With the cover off, a fitter must see at a glance whether the switch is ON or OFF. The handle and its stops leave with the cover, so this indicator must also keep the bare shaft close to its 90° throw.

Heights count from the outer face of the switch's clear violet lid:
- The shaft is 12 mm square and comes out through the lid. A 4 mm cross pin, 20 mm long, passes through it at 8.6 mm. Half-way through the throw, the pin lies at right angles to the middle line of the lid's notch.
- The lid is 2.7 mm thick, with a round hole of 21.4 mm. On one side the hole has a notch of 13.8 mm radius, 122° wide.
- The lid's dial starts 26 mm from the axis, opposite the notch. Its marks for ON, the upper one, and OFF, the lower, are two like ticks 90° apart, without lettering.
- Another part on the shaft begins 2.9 mm below the lid's face.

The part goes on from the front after the lid. Allow for fingers on the bare shaft, say 2 N m. It lives in a sealed, warm enclosure near live copper. We build 2,000 switches a year.

The flag is fixed straight to the shaft by the square and the cross pin, so it shows where the shaft really is. White PBT stands out against the violet lid. It insulates, and the V0 grade suits a place near live copper.

A disc of 34 mm covers the hole and its notch, and runs 0.6 mm above the lid without rubbing. Its pointer tapers from 6 to 1.6 mm and ends 22 mm from the axis, 4 mm short of the dial. But the dial's two ticks are alike, so against them alone the pointer does not tell ON from OFF. The lid's designer is therefore asked for an I beside the upper tick, for ON, and an O beside the lower, for OFF. Both stand upright between the ticks, each 5 mm high, where the flag never covers them. The lid must not be made without them: it still lacks both, and until it has them a fitter cannot see at a glance whether the switch is ON or OFF.

Below the disc, a hub of 21 mm and a lug reach to the lid's inner face, 0.2 mm above the next part. The lug is 24° wide and swings in the notch. That leaves (122 - 24 - 90)/2 = 4° beyond each end of the throw, so it stays idle while the handle's own stops work. At 2 N m it meets the notch with about 165 N on 2.8 x 2.7 mm, or 22 MPa.

Above the disc, a boss 10 mm high and 21 mm in diameter encloses the 20 mm pin. The square bore is drafted from both ends and closest half-way.

The part in CadQuery (millimetres):

```python
"""Position flag. The lid's outer face lies at Z = 92 (SWITCH_TOP), not at 0."""

from math import radians, tan
import cadquery as cq

DRAFT = 1
BORE_DRAFT = 0.5
ROOT_R, EDGE_R = 1, 1
SWITCH_TOP = 92
LID_WALL = 2.7
FLAG_D, FLAG_T, FLAG_BOSS_H, POINTER_R, POINTER_ROOT_W, POINTER_TIP_W = 34, 3, 10, 22, 6, 1.6
FLAG_HUB_D = 21
FLAG_LUG_R = 13.5
FLAG_LUG_ARC = 24
SHAFT = 12
SHAFT_PLAY = 0.15
CROSS_PIN_D = 4
SQUARE_R = 0.2
FLAG_GAP = 0.6
FLAG_Z = SWITCH_TOP + FLAG_GAP
FLAG_PIN_Z = FLAG_Z + FLAG_T + FLAG_BOSS_H / 2


def cross_hole(z):
    return cq.Workplane("XZ").center(0, z).circle(CROSS_PIN_D / 2).extrude(FLAG_HUB_D, both=True)


def square_bore(z0, z1):
    """For the shaft: drafted from both ends, and closest half-way."""
    mouth = SHAFT + SHAFT_PLAY + (z1 - z0) * tan(radians(BORE_DRAFT))
    profile = cq.Sketch().rect(mouth, mouth).vertices().fillet((mouth - SHAFT) / 2 + SQUARE_R)
    lower = (
        cq.Workplane("XY", origin=(0, 0, z0))
        .placeSketch(profile)
        .extrude((z1 - z0) / 2, taper=BORE_DRAFT)
    )
    return lower, lower.mirror("XY", (0, 0, (z0 + z1) / 2))


drilled = True

foot, top = SWITCH_TOP - LID_WALL, FLAG_Z + FLAG_T + FLAG_BOSS_H

# Dial and hub
dial_r, hub_r = FLAG_D / 2, FLAG_HUB_D / 2
flag = (
    cq.Workplane("XZ")
    .polyline([
        (0, foot),
        (hub_r - (FLAG_Z - foot) * tan(radians(BORE_DRAFT)), foot),
        (hub_r, FLAG_Z),
        (dial_r, FLAG_Z),
        (dial_r - FLAG_T * tan(radians(DRAFT)), FLAG_Z + FLAG_T),
        (hub_r, FLAG_Z + FLAG_T),
        (hub_r - FLAG_BOSS_H * tan(radians(BORE_DRAFT)), top),
        (0, top),
    ])
    .close()
    .revolve(360, (0, 0, 0), (0, 1, 0))
)
flag = (
    flag.edges("%CIRCLE")
    .filter(lambda e: abs(e.radius() - hub_r) < 0.001)
    .fillet(ROOT_R / 2)
)

# Pointer
pointer = [(EDGE_R - FLAG_D / 2, POINTER_ROOT_W / 2), (-POINTER_R, POINTER_TIP_W / 2)]
flag = flag.union(
    cq.Workplane("XY", origin=(0, 0, FLAG_Z))
    .polyline(pointer + [(x, -y) for x, y in reversed(pointer)])
    .close()
    .extrude(FLAG_T, taper=DRAFT)
)

# Lug under the dial: a drafted wedge, rounded off at FLAG_LUG_R
wedge_l = 2 * FLAG_LUG_R
wedge_y = wedge_l * tan(radians(FLAG_LUG_ARC / 2))
under = cq.Workplane("XY", origin=(0, 0, FLAG_Z))
lug = (
    under.polyline([(0, 0), (wedge_l, -wedge_y), (wedge_l, wedge_y)])
    .close()
    .extrude(foot - FLAG_Z, taper=DRAFT)
    .intersect(
        cq.Workplane("XY", origin=(0, 0, FLAG_Z))
        .circle(FLAG_LUG_R)
        .extrude(foot - FLAG_Z, taper=DRAFT)
    )
)
flag = flag.union(lug)

for half in square_bore(foot, top):
    flag = flag.cut(half)
if drilled:
    flag = flag.cut(cross_hole(FLAG_PIN_Z))

result = flag
```
